This part carries a robot's vision head in front of its cast base and leads the camera cables into it.

Measured from the common centre line:
- Rear: a machined face about 226 × 156 mm with 38 mm lower corners, a cable window 120 × 90 mm, and four M6 threads at ±76 and ±28 mm.
- Front: the head's back plate, 182 × 144 mm, held by M5 screws at ±77 and ±59 mm. Its camera plugs stand 43 mm out behind it, and their cables run on to the rear.
- The head weighs 2 kg, centred 50 mm ahead of that plate.
- A battery box, 21 × 40 × 20 mm, must come out from the side with the head in place. It sticks to a cover plate 56 × 74 × 1.5 mm with M3 screws at 44 × 62 mm. The other side has the same cover. Beside each cover, 32 mm behind and 40 mm above its middle, the collar takes one M3 × 6 button-head screw.
- Indoors, dry; 400 a year.

A hollow, tapering box between two unequal faces suits a sand casting in A356, with one core held through both ends. Only faces, side seats with their windows, and holes are machined.

It runs from 226 × 156 mm at the rear to 194 × 148 at the front. Its 74 mm length leaves 31 mm behind the camera plugs. The front mouth is 166 × 92 mm so that a straight key reaches the M6 screws: their heads end 81 mm from the centre, inside the mouth's 83.

Walls are 7 mm. The rear flange is 8 mm thick and the front one 11, which gives the M5 threads their length. The load is small: 2 × 9.81 × 0.124 = 2.4 N m, or 43 N between screw rows 56 mm apart.

Each side has a seat 1.5 mm deep, so the cover lies flush, and a 34 × 48 mm window that passes the battery box. One further M3 thread lies beside each seat.

The model, in CadQuery:

```python
"""Collar. The origin is the middle of the rear face; z runs forward and y up."""

import math
import cadquery as cq

PITCH = {3: 0.5, 4: 0.7, 5: 0.8, 6: 1, 8: 1.25, 10: 1.5, 12: 1.75}
CLEAR = {3: 3.4, 4: 4.5, 5: 5.5, 6: 6.6, 8: 9}
SNOUT_WINDOW = (120, 90, 14)
COLLAR_L, COLLAR_WALL, COLLAR_FLANGE = 74, 7, 8
COLLAR_BACK, COLLAR_FRONT = (226, 156, 38), (194, 148, 26)
COLLAR_MOUTH = (166, 92, 10)
COLLAR_BOLTS = (152, 56)
SIDE_SCREW = (32, 40)  # behind and above the middle of each side plate
SIDE_PLATE, SIDE_PITCH, SIDE_WINDOW, SIDE_T = (56, 74, 3), (44, 62), (34, 48, 6), 1.5
FLANGE_BOLTS = (154, 118)


def grid(width, height):
    return [(a * width / 2, b * height / 2) for a, b in ((1, 1), (-1, 1), (-1, -1), (1, -1))]


def oblong(width, height, radius, inset=0):
    return cq.Sketch().rect(width - 2 * inset, height - 2 * inset).vertices().fillet(radius - inset).reset()


def bore(places, diameter, depth):
    """A hole down from each point of a workplane."""
    return places.circle(diameter / 2).extrude(-depth)


def tapped(places, size, depth):
    """A blind thread down from each point of a workplane, drilled three pitches deeper."""
    return bore(places, size, depth).union(bore(places, size - PITCH[size], depth + 3 * PITCH[size]))


COLLAR_TAPER = math.degrees(math.atan2(COLLAR_BACK[0] - COLLAR_FRONT[0], 2 * COLLAR_L))
SIDE_SEAT = cq.Location(
    ((COLLAR_BACK[0] + COLLAR_FRONT[0]) / 4, 0, COLLAR_L / 2), (0, 1, 0), 90 - COLLAR_TAPER
) * cq.Location((0, 0, -SIDE_T))
SIDE_SEATS = [SIDE_SEAT, cq.Location((0, 0, 0), (0, 0, 1), 180) * SIDE_SEAT]
SIDE_SCREW_SEATS = [
    seat * cq.Location((SIDE_SCREW[0], side * SIDE_SCREW[1], SIDE_T)) for seat, side in zip(SIDE_SEATS, (1, -1))
]


def collar_section(z, wall=0):
    size = [back + (front - back) * z / COLLAR_L for back, front in zip(COLLAR_BACK, COLLAR_FRONT)]
    return oblong(*size, wall).moved(cq.Location((0, 0, z)))


def collar_room():
    """The core, with a print through each end"""
    room = (
        cq.Workplane("XY")
        .placeSketch(
            collar_section(COLLAR_FLANGE, COLLAR_WALL),
            collar_section(COLLAR_L - COLLAR_FLANGE - 3, COLLAR_WALL),
        )
        .loft(ruled=True)
        .edges("<Z or >Z")
        .fillet(3)
    )
    snout = cq.Workplane("XY", origin=(0, 0, -20)).placeSketch(oblong(*SNOUT_WINDOW)).extrude(40)
    mouth = cq.Workplane("XY", origin=(0, 0, COLLAR_L - 20)).placeSketch(oblong(*COLLAR_MOUTH)).extrude(40)
    return room.union(snout).union(mouth)


collar = (
    cq.Workplane("XY")
    .placeSketch(collar_section(0), collar_section(COLLAR_L))
    .loft(ruled=True)
    .cut(collar_room())
)

rear = cq.Workplane("XY", origin=(0, 0, COLLAR_FLANGE)).pushPoints(grid(*COLLAR_BOLTS))
collar = collar.cut(bore(rear, CLEAR[6], COLLAR_FLANGE))
front = cq.Workplane("XY", origin=(0, 0, COLLAR_L)).pushPoints(grid(*FLANGE_BOLTS))
collar = collar.cut(bore(front, 5, COLLAR_FLANGE + 3))

for seat in SIDE_SEATS:
    plane = cq.Plane(seat)
    collar = (
        collar.cut(cq.Workplane(plane).placeSketch(oblong(*SIDE_PLATE, -0.3)).extrude(3))
        .cut(cq.Workplane(plane).placeSketch(oblong(*SIDE_WINDOW)).extrude(-COLLAR_WALL))
        .cut(bore(cq.Workplane(plane).pushPoints(grid(*SIDE_PITCH)), 3, COLLAR_WALL))
    )

for seat in SIDE_SCREW_SEATS:
    collar = collar.cut(tapped(cq.Workplane(cq.Plane(seat)), 3, COLLAR_WALL))

result = collar
```
